- Ties the feet of two side plates together under a draw-out breaker, lets cooling air up to its three poles and offers a padlock point at the front.
- Datum: frame's middle (x), front edge (y, rearward), mounting surface (z); mm.
- Side plates: inner faces x ±157.5. Their feet run from y -8 to 322 and turn inward to x ±131 with an inside radius of 2.5; under the base bolts, at y 16–44 and 286–314, they reach in to x ±106; the pan lies on them at z 2.5.
- M6 studs in the feet: x ±142, y 5, 160 and 305.
- M10 base bolts, through pan and feet: x ±120, y 30 and 300.
- Poles: x 0 and ±90; air enters from below between y 180 and 285.
- Padlock shackle: up to 8 mm.
- The breaker passes above z 27, its side sheets (x ±137–140) above z 24. The rear wall stands at y 325.
- The feet carry the weight. Sheet parts larger than a hand get no press tool.
- 3,000 a year, indoors.

A flat sheet on two feet does most of this job. It is laser-cut from 2.5 mm galvanised steel and bent on a brake, since a sheet of 309 × 330 mm may have no die of its own.

- It ends 3 mm short of each side plate, and so clears the 2.5 mm radius of the feet and lies flat.
- Between the feet 262 mm are unsupported. A step 10 mm high, folded across behind the front edge, stiffens the sheet there. Its top is at z 15, well under the breaker.
- Six windows of 70 × 40 mm, two under each pole, let in air through about 168 cm². Strips 20 mm wide remain between them.
- The padlock tab is bent up from the sheet to z 24.5, 2.5 mm below the breaker. Its 9 mm hole and the 5 mm one beside it begin only 2.5 mm above the bend, which would pull them oval, so both are drilled after bending.

Beside the tab lies a small tongue with a 6 mm hole.

The part in CadQuery (millimetres):

```python
"""Floor pan."""

import math
import cadquery as cq

SIDES = (1, -1)
FRAME_X = 160
FRAME_T = 2.5
WALL_X = FRAME_X - FRAME_T
FOOT_Y = (-8, 322)
FOOT_STUD_X, FOOT_STUD_Y = 142, (5, 160, 305)
BASE_HOLES = [(x, y) for x in (-120, 120) for y in (30, 300)]  # M10 into the switchboard
PADLOCK_TAB_X, PADLOCK_TAB_Y, PADLOCK_TAB_TOP = (-12, 47), 20, 24.5
STEP_Y, STEP_H, STEP_SLOPE = (52, 82), 10, 50  # the top of the step that is folded across the floor pan
POLE_PITCH = 90
POLES = {"L1": -POLE_PITCH, "L2": 0, "L3": POLE_PITCH}


def prism(workplane, depth, *corners):
    """An extruded polygon; a corner's third number is its radius."""
    solid = workplane.polyline([c[:2] for c in corners]).close().extrude(depth)
    for corner in corners:
        if len(corner) > 2:
            middle = workplane.plane.toWorldCoords((corner[0], corner[1], depth / 2)).toTuple()
            solid = solid.edges(cq.selectors.NearestToPointSelector(middle)).fillet(corner[2])
    return solid


def make_floor_pan():
    half, (front, rear), (left, right), root = WALL_X - 3, FOOT_Y, PADLOCK_TAB_X, PADLOCK_TAB_Y + 8
    notch = [(left - 6, front, 10), (left - 6, root, 2), (left, root, 2), (left, root - 3), (right, root - 3), (right, root, 1), (right + 3, root, 1)]
    tongue = [(right + 3, 3, 4), (64, 3, 4), (64, 38, 2), (80, 38, 2), (80, front, 3)]
    bottom, top = FRAME_T, 2 * FRAME_T
    inside, outside = FRAME_T, 2 * FRAME_T  # bend radii
    floor = cq.Workplane("XY", origin=(0, 0, bottom))

    pan = prism(floor, FRAME_T, (-half, front, 2), *notch, *tongue, (half, front, 2), (half, rear, 2), (-half, rear, 2))

    # padlock tab, folded up from the floor
    tab_front, tab_back = PADLOCK_TAB_Y - FRAME_T / 2, PADLOCK_TAB_Y + FRAME_T / 2
    tab = prism(
        cq.Workplane("YZ", origin=(left, 0, 0)),
        right - left,
        (root, bottom),
        (tab_front, bottom, outside),
        (tab_front, PADLOCK_TAB_TOP),
        (tab_back, PADLOCK_TAB_TOP),
        (tab_back, top, inside),
        (root, top),
    )
    tab = tab.edges("|Y and >Z").fillet(4)
    tab_plane = cq.Workplane("XZ", origin=(0, PADLOCK_TAB_Y + 2, 0))
    tab = tab.cut(tab_plane.moveTo(6, 14.5).circle(9 / 2).extrude(4))
    tab = tab.cut(tab_plane.moveTo(29, 12.5).circle(5 / 2).extrude(4))
    pan = pan.union(tab)

    # step across the pan
    run, (near, far) = STEP_H / math.tan(math.radians(STEP_SLOPE)), STEP_Y
    start, end = near - run - 3, far + run + 3
    shift = FRAME_T / 2 * math.tan(math.radians(STEP_SLOPE / 2))
    step = prism(
        cq.Workplane("YZ", origin=(-half, 0, 0)),
        2 * half,
        (start, bottom),
        (near - run + shift, bottom, outside),
        (near + shift, bottom + STEP_H, inside),
        (far - shift, bottom + STEP_H, inside),
        (far + run - shift, bottom, outside),
        (end, bottom),
        (end, top),
        (far + run + shift, top, inside),
        (far + shift, top + STEP_H, outside),
        (near - shift, top + STEP_H, outside),
        (near - run - shift, top, inside),
        (start, top),
    )
    gap = floor.center(0, (start + end) / 2).rect(2 * half, end - start).extrude(FRAME_T)
    pan = pan.cut(gap).union(step)

    foot_studs = [(s * FOOT_STUD_X, y) for s in SIDES for y in FOOT_STUD_Y]
    for diameter, centres in ((11, BASE_HOLES), (6.6, foot_studs), (6, [(57, 11)])):
        pan = pan.cut(floor.pushPoints(centres).circle(diameter / 2).extrude(FRAME_T))

    air_inlets = (
        floor.pushPoints([(x, y) for x in POLES.values() for y in (202, 262)])
        .rect(70, 40)
        .extrude(FRAME_T)
        .edges("|Z")
        .fillet(4)
    )
    return pan.cut(air_inlets)


result = make_floor_pan()
```
